A linear motor shuts a pair of surgical forceps by pushing a rod down the tool's axis. It needs a support above the tool's frame. Heights are from a ledge on that frame.

- Frame: a vertical face 12 behind the axis, rising from the ledge, with two M2.5 threads at height 5, ±4. Nothing may stand more than 16 behind the axis.
- Motor: 25 mm diameter, seated at height 38, with two M2.5 screws from above at ±17 across. Its 10 mm spigot reaches 3 below the seat, followed by an 8 mm nose.
- A sleeve on the rod, heights 7 to 19, has set screws that are turned from the front.
- Push: 25 N at most, so the motor lifts with the same force.
- Two brackets a year.

The sleeve's screws must stay in reach, so the motor stands on a single leg behind the axis and the front is open. Leg and seat are one piece of 7075, milled from a block with the leg up; a bolted joint between them would only add play.

The leg is 18 mm wide and 4 mm thick, which fills the depth allowed behind the frame's face. It stands on the ledge, and two screws draw it in. The motor's 25 N acts 14 mm in front of it, a moment of 350 N mm.

In plain holes the screws' cap heads would stand 2.5 mm out of the leg's back, 18.5 behind the axis where 16 is allowed. So both holes have counterbores from behind, 5 mm wide and 2.7 deep, and the heads lie 0.2 mm below the surface. That leaves 1.3 mm under them. At this section, the leg's weakest, the moment gives about 15 MPa, which 7075 bears easily. The screws are 6 mm long and reach 4.7 mm into the frame, nearly two diameters.

The seat is a 4 mm plate that follows the motor's round body and its two ears. A 10 mm hole centres the spigot, and the ears carry M2.5 threads. Where leg and plate outline meet, 6 mm radii suit the cutter.

The model, in FreeCAD:

```python
"""Grip bracket. The rod's axis is z, and x points to the front; the frame's ledge is at z = 37."""

from math import acos, cos, degrees, radians, sin

import FreeCAD as App
import Part
from FreeCAD import Vector

X = Vector(1, 0, 0)
Z = Vector(0, 0, 1)
SIDES = (-1, 1)
CLEAR = {2: 2.4, 2.5: 2.9, 3: 3.4, 4: 4.5, 5: 5.5, 6: 6.6}
COUNTERBORE = {2: 4.3, 2.5: 5, 3: 6, 4: 8, 5: 9.5, 6: 11}
SINK = {2: 2.2, 2.5: 2.7, 3: 3.2, 4: 4.4, 5: 5.4, 6: 6.5}
LEAD = 0.3  # lead-in chamfer of the spigot's hole


def polar(radius, angle):
    return Vector(radius * cos(radians(angle)), radius * sin(radians(angle)), 0)


def both(size):
    return (-size, size)


def hole(shape, mouths, way, d, depth, lead=0):
    """Cut holes that go in along way from their mouths."""
    tools = [Part.makeCylinder(d / 2, depth, mouth, way) for mouth in mouths]
    if lead:
        tools += [Part.makeCone(d / 2 + lead, d / 2, lead, mouth, way) for mouth in mouths]
    return shape.cut(tools)


RISE = 42
BLEND = 6
FRAME_X = (-16, 11)
FRAME_REBATE = (-12, 37)
GRIP_Z = (71, 75)
GRIP_D = 25
GRIP_EARS = 17
GRIP_NOSE = 8
LEG_Y = 9
LEG_SCREWS = [Vector(FRAME_X[0], y, RISE) for y in both(4)]
GRIP_SEATS = [Vector(0, y, GRIP_Z[1]) for y in both(GRIP_EARS)]


def eared_outline(d, ear):
    """The grip's outline with its ears, blended into the leg's width at the back."""
    slope = degrees(acos((d - ear) / 2 / GRIP_EARS))
    lean = 90 - slope
    ear_centre = Vector(0, GRIP_EARS, 0)
    front = polar(d / 2, lean)
    ear_front = ear_centre + polar(ear / 2, lean)
    ear_back = ear_centre + polar(ear / 2, 180 - lean)

    # The blend touches the leg's side and the straight flank behind the ear
    blend_y = LEG_Y + BLEND
    blend_x = -(d / 2 + BLEND - blend_y * sin(radians(lean))) / cos(radians(lean))
    blend_centre = Vector(blend_x, blend_y, 0)
    blend_leg = Vector(blend_x, LEG_Y, 0)
    blend_mid = blend_centre + polar(BLEND, -(90 + lean) / 2)
    blend_ear = blend_centre + polar(BLEND, -lean)

    corner = Vector(FRAME_X[0], LEG_Y, 0)

    def at(p, side):
        return Vector(p.x, side * p.y, GRIP_Z[0])

    edges = [
        Part.LineSegment(at(corner, -1), at(corner, 1)).toShape(),
        Part.Arc(at(front, -1), Vector(d / 2, 0, GRIP_Z[0]), at(front, 1)).toShape(),
    ]
    for side in SIDES:
        ear_tip = ear_centre + Vector(0, ear / 2, 0)
        edges += [
            Part.LineSegment(at(corner, side), at(blend_leg, side)).toShape(),
            Part.Arc(at(blend_leg, side), at(blend_mid, side), at(blend_ear, side)).toShape(),
            Part.LineSegment(at(blend_ear, side), at(ear_back, side)).toShape(),
            Part.Arc(at(ear_back, side), at(ear_tip, side), at(ear_front, side)).toShape(),
            Part.LineSegment(at(ear_front, side), at(front, side)).toShape(),
        ]
    return Part.Face(Part.Wire(Part.sortEdges(edges)[0]))


thick = GRIP_Z[1] - GRIP_Z[0]
plate = eared_outline(GRIP_D, 8).extrude(Z * thick)
leg = Part.makeBox(
    FRAME_REBATE[0] - FRAME_X[0],
    2 * LEG_Y,
    GRIP_Z[0] - FRAME_REBATE[1],
    Vector(FRAME_X[0], -LEG_Y, FRAME_REBATE[1]),
)
bracket = plate.fuse(leg).removeSplitter()
bracket = hole(bracket, [Vector(0, 0, GRIP_Z[1])], -Z, GRIP_NOSE + 2, thick, LEAD)
bracket = hole(bracket, GRIP_SEATS, -Z, 2.5, thick)
bracket = hole(bracket, LEG_SCREWS, X, CLEAR[2.5], FRAME_REBATE[0] - FRAME_X[0])
bracket = hole(bracket, LEG_SCREWS, X, COUNTERBORE[2.5], SINK[2.5])  # nothing may stand out of the leg's back

result = bracket.removeSplitter()
Part.show(result)
```
